The folding pedal of a kick starter turns on this pin. Starting at the arm's upper face: a 2 mm washer and a 2.2 mm spring lock washer lie on top; below come a 7 mm ear with a 10.1 mm hole, a 12 mm slot, and the solid arm, with a blind hole tapped M10 for 14.5 mm and drilled 3 mm deeper. The pedal's 11 mm tang, with a 10.2 mm hole, lies at the bottom of the slot under a disc spring. A 1,000 N kick, 84 mm out on the pedal, is stopped 10 mm from the pin, which loads the pin with about 8.5 kN across the slot. It works outdoors. Make 400 a year.

The pin is both a bearing and a bolt loaded in shear at both ends of the slot. Half of 8.5 kN on the M10 thread's 58 mm² is about 73 MPa, low for 42CrMo4. It is turned from bar, its hexagon milled, and zinc plated for the weather.

The shank is 10 mm across and 35 mm long under the head. Washers, ear and slot take 23.2 mm, so the end goes 11.8 mm into the blind hole, more than the thread's diameter, and stops 2.7 mm short of the end of the tapping. Only the last 14 mm is threaded; the 21 mm above stays plain and carries about 9 of the tang's 11 mm, so the pedal turns on a smooth surface.

The head is 16 mm across flats and 6.4 mm high, for a common spanner. Chamfers of 0.8 mm lead the end through the disc spring and tang.

The model, in FreeCAD:

```python
"""Pivot bolt; z = 0 is the head's underside, 4.2 mm above the arm's upper face, and the shank points down."""

import math
import FreeCAD as App
import Part
from FreeCAD import Vector

PIVOT_AF, PIVOT_HEAD, PIVOT_L = 16, 6.4, 35
SHANK_R, HEAD_R, EDGE = 10 / 2, 18.4 / 2, 0.8

# plain where the pedal turns; set with thread lock until its lock washer lies flat
profile = Part.makePolygon([
    Vector(0, 0, -PIVOT_L),
    Vector(0, SHANK_R - EDGE, -PIVOT_L),
    Vector(0, SHANK_R, -PIVOT_L + EDGE),
    Vector(0, SHANK_R, 0),
    Vector(0, HEAD_R - EDGE, 0),
    Vector(0, HEAD_R, EDGE),
    Vector(0, HEAD_R, PIVOT_HEAD - EDGE),
    Vector(0, HEAD_R - EDGE, PIVOT_HEAD),
    Vector(0, 0, PIVOT_HEAD),
    Vector(0, 0, -PIVOT_L),
])
bolt = Part.Face(profile).revolve(Vector(0, 0, 0), Vector(0, 0, 1), 360)

# What is milled away round the hexagon
corner_r = PIVOT_AF / 2 / math.cos(math.pi / 6)
corners = [
    Vector(corner_r * math.cos(i * math.pi / 3), corner_r * math.sin(i * math.pi / 3), 0)
    for i in range(6)
]
hexagon = Part.Face(Part.makePolygon(corners + [corners[0]])).extrude(Vector(0, 0, PIVOT_HEAD))
off_flats = Part.makeCylinder(PIVOT_AF, PIVOT_HEAD).cut(hexagon)

result = bolt.cut(off_flats)
Part.show(result)
```
